- An air cylinder balances the weight of a vertical ram. This part ties its rod to the ram's side.
- Datum: on the ram's flat side face, level with the part's middle; the rod's axis is 72 mm out.
- The ram is a steel tube with an 8 mm wall, reached only from outside.
- A bought floating joint sits on the rod. Its body is 48 mm across and 56 mm high. Its flange, 70 mm square, bears from below with four M6 screws at ±26 mm each way.
- The joint's socket shifts by 1 mm and tilts by 5°.
- Pull: 2.7 kN upward, all the time.
- It has to come off for service.
- 20 a year; indoors, some dust.

The pull acts 72 mm from the ram, so it tries to peel the lug off with 2,700 × 72 = 194 N m. The base is a 130 mm wide, 20 mm thick foot with four M8 screws, outside the arm where a key reaches them. Turning about the top edge, the lower two pull about 2.1 kN each.

The arm is 70 mm wide, like the joint's flange, and 56 mm high, level with the joint's top. At its root the stress is 2,700 × 52 / (70 × 56² / 6) = 4 MPa, so its size follows the joint, not strength. A 50 mm bore leaves 1 mm round the body. Four M6 threads from below take the flange.

It is milled from one S235 block. The 10.5 mm inner corners let a 20 mm cutter pass.

CAD program (CadQuery, mm):

```python
"""Rod lug."""

import cadquery as cq

BOTH = (-1, 1)


def grid(us, vs):
    return [(u, v) for u in us for v in vs]


def either(*values):
    return [s * v for v in values for s in BOTH]


CLEAR = {3: 3.4, 4: 4.5, 5: 5.5, 6: 6.6, 8: 9, 10: 11, 12: 13.5, 16: 17.5, 20: 22}
CYLINDER_X = 222
RAM_W = 300
LUG_H = 56
LUG_W = 70
LUG_BASE = (20, 130)
LUG_SCREWS = grid(either(54), either(16))
ROD_JOINT_D = 48
ROD_JOINT_SCREWS = grid(either(26), either(26))

reach = CYLINDER_X - RAM_W / 2

piece = (
    cq.Workplane("XY")
    .box(*LUG_BASE, LUG_H, centered=(False, True, True))
    .union(
        cq.Workplane("XY").box(reach + LUG_W / 2, LUG_W, LUG_H, centered=(False, True, True))
    )
    .edges(
        cq.selectors.BoxSelector(
            (LUG_BASE[0] - 1, -LUG_W / 2 - 1, -1),
            (LUG_BASE[0] + 1, LUG_W / 2 + 1, 1),
        )
    )
    .fillet(10.5)
)

piece = (
    piece.copyWorkplane(cq.Workplane("XY", origin=(reach, 0, -LUG_H / 2)))
    .circle(ROD_JOINT_D / 2 + 1)
    .cutBlind(LUG_H)
    .copyWorkplane(cq.Workplane("XY", origin=(reach, 0, -LUG_H / 2)))
    .pushPoints(ROD_JOINT_SCREWS)
    .circle(6 / 2)
    .cutBlind(18)
    .copyWorkplane(cq.Workplane("YZ"))
    .pushPoints(LUG_SCREWS)
    .circle(CLEAR[8] / 2)
    .cutBlind(LUG_BASE[0])
)

result = piece
```
